This housing covers and cools the motor amplifiers on top of a robot. It is hosed down (IP65) in 40 °C halls, and no fan is allowed.

In mm from the centre of its sealing face, z up:
- Seat: 154 × 452, sloping 2.5 degrees down toward −y, with an opening of 114 × 392. Foam there needs a 1.25 gap. M4 threads at x = ±62, y = −170, −60, 50, 160.
- Four boards at y = −152, −72, 8, 88, tops at z = 10; M3 screws at x = −24 and 48, 34 either side of each centre.
- A power module on each board, 22 × 44.4, top at z = 18.4, centred at x = −7.2 and 3 toward −y; M3 screws 19.65 either side.
- Seven M16 sockets: y = 146, x = −39, −13, 13, 39; y = 176, x = −39, −13, 13.
- Three M4 earth screws: x = 46, y = 161, 174, 187, z = 10.
- 300 a year.

One aluminium piece is housing and heat sink at once. At 300 a year I sand cast it in A356 and mill the faces that matter. Its sides have 2 degrees of draft.

The deck is 6 mm thick, from z = 22 to 28. Each power module bolts flat to a pad milled at z = 18.4, so its heat goes straight into the deck. Fins 13 mm high stand above, 5 mm thick at the root with 10.5 mm gaps that sand can fill. They run along y, so the slope drains the channels.

Cast bosses reach down to z = 10 for the boards and earth screws. The sockets get a field without fins, with 24 mm spot faces for their seals.

A rim 2.5 mm wide stands 1.25 mm below the sealing face. It seats on metal and sets the foam's gap. The eight 4.5 mm screw holes have 8 mm counterbores for sealing washers.

The part in FreeCAD (millimetres):

```python
"""Amplifier chassis."""

import math
import FreeCAD as App
import Part
from FreeCAD import Vector

PITCH = {2.5: 0.45, 3: 0.5, 4: 0.7, 5: 0.8, 6: 1, 8: 1.25, 10: 1.5, 12: 1.75}
TAP_DRILL = {2.5: 2.05, 3: 2.5, 4: 3.3, 5: 4.2, 6: 5, 8: 6.8, 10: 8.5, 12: 10.2}
CLEAR = {2.5: 2.9, 3: 3.4, 4: 4.5, 5: 5.5, 6: 6.6}
RUN_OUT = 3  # pitches of drilled hole under a thread
DRAFT = 2
GASKET_GAP = 1.25
AMP_LAND = 2.5
AMP_W, AMP_L, AMP_H, AMP_R = 146, 442, 41, 8
AMP_SIDE = [(-225, -1), (225, -1), (225, 3), (216, 6), (215, 19), (186, 41), (-163, 41), (-166, 39), (-186, 39), (-198, 29), (-225, 29)]
AMP_NOSE = (56, -201, 5)  # the low end is narrower above its flange: half width, start and height
AMP_ROOM, AMP_CEILING, AMP_DECK = (114, 392), 22, 28
FIN_GAPS, FIN_GAP, FIN_PITCH = 9, 10.5, 15.5
AMP_SCREWS = [(x, y) for x in (-62, 62) for y in (-170, -60, 50, 160)]
SOCKET_FIELD = (-62, 122, 124, 104)  # bare of fins: corner and size
SOCKET_KINDS, INLET_KINDS = ("Stop", "Ethernet", "Input", "Output", "Belt"), ("Supply", "Mains")  # the inlets carry pins
SOCKETS_AT = [(x, y) for y in (146, 176) for x in (-39, -13, 13, 39)][:len(SOCKET_KINDS + INLET_KINDS)]
EARTHS_AT = [(46, y) for y in (161, 174, 187)]  # one screw each for the inlet's, the base's and the cover's earth wire
BOARD_Z = 10
BOSS_D = 7.5
SERVO_YS = (-152, -72, 8, 88)
SERVO_HOLES = [(x, y) for x in (-24, 48) for y in (-34, 34)]
MODULE_AT = (-8, -3)
MODULE = (22, 44.4, 5.4)
MODULE_LIFT = 3
MODULE_SHIFT = 0.8
MODULE_SPAN = 39.3
MODULE_TAP = 6


def tan(degrees):
    return math.tan(math.radians(degrees))


def prism(points, way):
    """A closed outline through 3D points, extruded along way."""
    return Part.Face(Part.makePolygon(points + points[:1])).extrude(way)


def tapped(d, depth, at, z):
    """A blind thread at its major diameter, and the drilled hole under it, going up from height z."""
    r, end = TAP_DRILL[d] / 2, depth + RUN_OUT * PITCH[d]
    points = [(0, 0), (d / 2, 0), (d / 2, depth), (r, depth), (r, end), (0, end + 0.36 * r)]
    wire = Part.makePolygon([Vector(x, 0, h) for x, h in points + points[:1]])
    hole = Part.Face(wire).revolve(Vector(0, 0, 0), Vector(0, 0, 1), 360)
    return hole.translated(Vector(at[0], at[1], z))


def bored(d, z0, z1, at):
    """A cylinder of diameter d between two heights."""
    return Part.makeCylinder(d / 2, z1 - z0, Vector(at[0], at[1], z0))


def pad(size, r, at, z):
    """A rounded rectangle at height z."""
    dx, dy = size[0] / 2 - r, size[1] / 2 - r
    arcs = [
        Part.makeCircle(r, Vector(at[0] + sx * dx, at[1] + sy * dy, z), Vector(0, 0, 1), a, a + 90)
        for sx, sy, a in ((1, 1, 0), (-1, 1, 90), (-1, -1, 180), (1, -1, 270))
    ]
    edges = []
    for before, arc in zip(arcs[-1:] + arcs, arcs):
        edges += [Part.makeLine(before.Vertexes[-1].Point, arc.Vertexes[0].Point), arc]
    return Part.Wire(edges)


def drafted(size, r, at, z, amount, angle=DRAFT):
    """A rounded rectangle drawn up or down (amount), its sides leaning in by angle; a negative angle widens it."""
    grow = -abs(amount) * tan(angle)
    end = pad((size[0] + 2 * grow, size[1] + 2 * grow), r + grow, at, z + amount)
    return Part.makeLoft([pad(size, r, at, z), end], True, True)


AMP_REBATE = (AMP_W - 2 * AMP_LAND, AMP_L - 2 * AMP_LAND)
BOARD_BOSSES = [(x, y + at) for at in SERVO_YS for x, y in SERVO_HOLES]
MODULE_HOLES = [(MODULE_AT[0] + MODULE_SHIFT, MODULE_AT[1] + s * MODULE_SPAN / 2) for s in (-1, 1)]
MODULES_AT = [(MODULE_AT[0] + MODULE_SHIFT, MODULE_AT[1] + at) for at in SERVO_YS]
MODULE_SCREWS = [(x, y + at) for at in SERVO_YS for x, y in MODULE_HOLES]
SINK_Z, SINK = BOARD_Z + MODULE_LIFT + MODULE[2], (MODULE[0] + 1, MODULE[1] + 4)


def fin_channels():
    top = AMP_H + 1
    grow = (top - AMP_DECK) * tan(DRAFT)
    channels = []
    for i in range(FIN_GAPS):
        x0 = (i - (FIN_GAPS - 1) / 2) * FIN_PITCH - FIN_GAP / 2
        x1 = x0 + FIN_GAP
        section = [(x0, AMP_DECK), (x1, AMP_DECK), (x1 + grow, top), (x0 - grow, top)]
        channels.append(prism([Vector(x, -AMP_L / 2 - 10, z) for x, z in section], Vector(0, AMP_L + 20, 0)))
    # the socket field ends inside the outermost channels
    x, y0, width, length = SOCKET_FIELD
    y1 = y0 + length
    section = [(y0, AMP_DECK), (y1, AMP_DECK), (y1 + grow, top), (y0 - grow, top)]
    field = prism([Vector(x, y, z) for y, z in section], Vector(width, 0, 0))
    return field.multiFuse(channels).removeSplitter()


def chassis_skin():
    skin = drafted((AMP_W, AMP_L), AMP_R, (0, 0), 0, AMP_H + 1)
    skin = skin.common(prism([Vector(-AMP_W, y, z) for y, z in AMP_SIDE], Vector(2 * AMP_W, 0, 0)))
    skin = skin.cut(fin_channels())
    for side in (-1, 1):
        at = (side * (AMP_NOSE[0] + AMP_H / 2), AMP_NOSE[1] - AMP_H / 2)
        skin = skin.cut(drafted((AMP_H, AMP_H), AMP_R, at, AMP_NOSE[2], AMP_H, -DRAFT))
    return skin.removeSplitter()


def chassis_room():
    room = drafted(AMP_ROOM, AMP_R, (0, 0), 0, AMP_CEILING)
    room = room.makeFillet(3, [e for e in room.Edges if e.BoundBox.ZMin > AMP_CEILING - 0.1])
    height = AMP_CEILING - BOARD_Z
    bosses = [
        Part.makeCone(BOSS_D / 2, BOSS_D / 2 + height * tan(4), height, Vector(x, y, BOARD_Z))
        for x, y in BOARD_BOSSES + EARTHS_AT
    ]
    pads = [drafted(SINK, 2, at, AMP_CEILING, SINK_Z - AMP_CEILING) for at in MODULES_AT]
    return room.cut(bosses + pads)


chassis = chassis_skin().cut(chassis_room())

down = Vector(0, 0, -GASKET_GAP)
rim = Part.Face(pad((AMP_W, AMP_L), AMP_R, (0, 0), 0)).extrude(down)
rim = rim.cut(Part.Face(pad(AMP_REBATE, AMP_R, (0, 0), 0)).extrude(down))
chassis = chassis.fuse(rim).removeSplitter()

holes = []
for at in AMP_SCREWS:
    holes.append(bored(CLEAR[4], 0, AMP_DECK, at))
    holes.append(bored(8, AMP_DECK - 4, AMP_DECK + 1, at))
for at in SOCKETS_AT:
    holes.append(bored(16, AMP_CEILING, AMP_DECK, at))
    holes.append(bored(24, AMP_DECK - 0.5, AMP_DECK + 1, at))
holes += [tapped(3, 8, at, BOARD_Z) for at in BOARD_BOSSES]
holes += [tapped(3, MODULE_TAP, at, SINK_Z) for at in MODULE_SCREWS]
holes += [tapped(4, 9, at, BOARD_Z) for at in EARTHS_AT]

result = chassis.cut(holes).removeSplitter()
Part.show(result)
```
